This is the top of a mobile robot's base, above its live electrical supply. It should look glossy and unbroken. From the base's middle, x to the right and y to the rear:

- It lies in a recess 536 × 610 mm with 80 mm corners, 4 mm deep, on a ledge 14 mm wide, and should be flush.
- Rubber buffers also support it at (15, −126) and (0, 150).
- The torso stands in a well of 84 mm radius about (−110, −235), open to the front.
- A 14 mm cable rises at (−70, −132). The part must come off without unplugging it.
- Only a tool may release it, and no fixing may show on top.
- Four M4 screws can come in level through the base's sides, at y = ±175 and 10 mm below the ledge's top. They come out at the ledge's inner edge, x = ±254.
- Objects of up to 5 kg are set down on it.
- Temperature may change by 20 °C.
- Needed: 5 a year.

Flush in a 4 mm recess means a 4 mm sheet. Gloss black acrylic arrives with its finished surface and is laser cut in one pass, with no painting.

The outline is 535 × 609 mm, 0.5 mm clear all round. Acrylic grows about 0.85 mm over that length in 20 °C, which the 1 mm total takes up.

The well is cut as a slot of 84 mm radius, open at the front. A second slot, 20 mm wide, runs from the cable's place into the well. The deck can therefore be lifted past the cable, with 3 mm clear round it.

There are no screw holes. Lugs bonded to the underside hold the deck from the sides, so nothing shows and no crack can start at a hole. For 50 N midway between the buffers, 276 mm apart, a strip 200 mm wide sees about 6.5 MPa.

CAD program (FreeCAD, mm):

```python
"""Deck."""

import FreeCAD as App
import Part
from FreeCAD import Vector

TORSO_X = -110
TORSO_Y = -235

BASE_W = 556
BASE_L = 630
BASE_R = 90
DECK_Z = 540
RIM_W = 10
DECK_T = 4
NOTCH_R = 86
LINER_T = 2
AT_BASE_SADDLE = Vector(-70, TORSO_Y + NOTCH_R + 10, DECK_Z - 13)  # the hanging cable rises through the deck behind the well
HOSE_R = 6.5


def base_plate(inset, z, thickness):
    w = BASE_W - 2 * inset
    l = BASE_L - 2 * inset
    plate = Part.makeBox(w, l, thickness, Vector(-w / 2, -l / 2, z))
    corners = [e for e in plate.Edges if e.BoundBox.ZLength > thickness / 2]
    return plate.makeFillet(BASE_R - inset, corners)


def slot(x, y, separation, r):
    """Cutter through the deck, long along Y, centred on (x, y)."""
    z = DECK_Z - DECK_T - 1
    y0 = y - separation / 2
    y1 = y + separation / 2
    wire = Part.Wire([
        Part.LineSegment(Vector(x + r, y0, z), Vector(x + r, y1, z)).toShape(),
        Part.Arc(Vector(x + r, y1, z), Vector(x, y1 + r, z), Vector(x - r, y1, z)).toShape(),
        Part.LineSegment(Vector(x - r, y1, z), Vector(x - r, y0, z)).toShape(),
        Part.Arc(Vector(x - r, y0, z), Vector(x, y0 - r, z), Vector(x + r, y0, z)).toShape(),
    ])
    return Part.Face(wire).extrude(Vector(0, 0, DECK_T + 2))


deck = base_plate(RIM_W + 0.5, DECK_Z - DECK_T, DECK_T)
deck = deck.cut(slot(TORSO_X, TORSO_Y - NOTCH_R, 2 * NOTCH_R, NOTCH_R - LINER_T))
deck = deck.cut(slot(AT_BASE_SADDLE.x, AT_BASE_SADDLE.y + HOSE_R - 20, 40, HOSE_R + 3.5))  # for the hanging cable

result = deck
Part.show(result)
```
